- Mounts two circuit boards upright in a robot's base, behind the shoulder motor. It has to come out through the open rear with both boards on it, to free the motor.
- Datum: the base's middle line, x sideways, z up from the table.
- Base: cast seats with M4 threads at x = ±56, z = 76 and 140 mm. The side walls are 124 mm apart there. Ribs stand inward to x = ±56.6 round z = 93 and z = 160. An earth screw sits at x = 56, z = 110, under a terminal 8 mm wide.
- Boards: 80 × 52 mm centred at z = 47, holes 72 × 44 mm; and 100 × 92 mm centred at z = 125, holes 92 × 84 mm. Each needs 6 mm of air behind it.
- Way out: a braking resistor lies on the base's floor between the bracket and the open rear, on thermal paste, and reaches up to z = 19 mm. Two standoffs at x = ±35 hold it down and carry a heat shield, 90 mm wide, whose top is at z = 28 mm. All of these can be taken out through the rear.
- Load: the boards' own weight and the pull on their plugs.
- Fan air, dry. 4,000 a year.

Everything lies in one plane, so the bracket is a flat cut from 2 mm DC01 sheet, zinc plated, with no bends.

It is made of two panels, each slightly larger than its board: 84 mm wide below and 104 mm wide above. The ribs of the base reach in to 56.6 mm, so the panels stay within 52 mm of the middle. The earth terminal reaches in to 52 mm as well, so a round notch of 6 mm radius about its screw keeps the sheet 2 mm clear of it. The other side has the same notch, so that the standoffs can be pressed into either face of the blank. Only at the four seats does the sheet widen, in two strips 11 mm high that reach 60.5 mm to each side. They run at z = 76 and 140, between the ribs. The lower strip also joins the two panels.

Four 4.5 mm holes take the M4 screws, all driven from the rear. Eight 4.2 mm holes take self-clinching standoffs 8 mm long. These stand 6 mm out of the 2 mm sheet, which sets the air gap, and leave no loose nuts behind the boards. Their holes are 6 mm from the panels' edges, which is about what makers of such standoffs ask for. Panels 2 mm narrower would leave only 5 mm at the sides, and a fixture would have to back those edges while the standoffs are pressed in. The lower panel reaches down to z = 19 mm, 9 mm below the top of the heat shield, so the shield, its standoffs and the braking resistor have to come out first; the resistor goes back on fresh thermal paste. Then, with 1.5 mm to each side wall, the whole bracket slides out rearward with the boards in place.

The part in CadQuery (millimetres):

```python
"""Board bracket, lying flat: y is the height above the table, and the boards go on the +z side, which faces the rear.
Comes out through the rear with both boards, which frees the shoulder motor."""

import cadquery as cq

CLEAR = {3: 3.4, 4: 4.5, 5: 5.5, 6: 6.6, 8: 9}  # ISO 273 medium
SHEET = 2
CLINCH_D = 4.2


def corners(length, width, centre=(0, 0)):
    return [(centre[0] + i * length / 2, centre[1] + j * width / 2) for i in (-1, 1) for j in (-1, 1)]


def both_x(*points):
    return [(s * x, y) for x, y in points for s in (-1, 1)]


def shifted(points, by):
    return [(x + by[0], y + by[1]) for x, y in points]


AMPLIFIER = (80, 52, corners(72, 44))
DRIVE_BOARD = (100, 92, corners(92, 84))
BRACKET_X = 56
BRACKET_EARS = (76, 140)
BRACKET_SCREWS = both_x(*((BRACKET_X, z) for z in BRACKET_EARS))
J1_AMP_AT, DRIVE_BOARD_AT = (0, 47), (0, 125)  # on the bracket
BASE_EARTH, EARTH_NOTCH = (BRACKET_X, 110), 12  # leaves 2 mm round the 8 mm terminal


def panel(length, width, at, radius):
    """A sheet centred at a point, its corners rounded."""
    return cq.Workplane("XY").center(*at).rect(length, width).extrude(SHEET).edges("|Z").fillet(radius)


bracket = cq.Workplane("XY")
for (length, width, _), at in ((AMPLIFIER, J1_AMP_AT), (DRIVE_BOARD, DRIVE_BOARD_AT)):
    # 6 mm from the standoffs' holes to the edges
    bracket = bracket.add(panel(length + 4, width + 4, at, 2))
for z in BRACKET_EARS:
    bracket = bracket.add(panel(2 * (BRACKET_X + 4.5), 11, (0, z), 2))

result = (
    bracket.combine()
    .faces(">Z")
    .workplane(origin=(0, 0, SHEET))
    .pushPoints(both_x(BASE_EARTH))
    .hole(EARTH_NOTCH)
    .pushPoints(BRACKET_SCREWS)
    .hole(CLEAR[4])
    .pushPoints(shifted(AMPLIFIER[2], J1_AMP_AT) + shifted(DRIVE_BOARD[2], DRIVE_BOARD_AT))
    .hole(CLINCH_D)
)
```
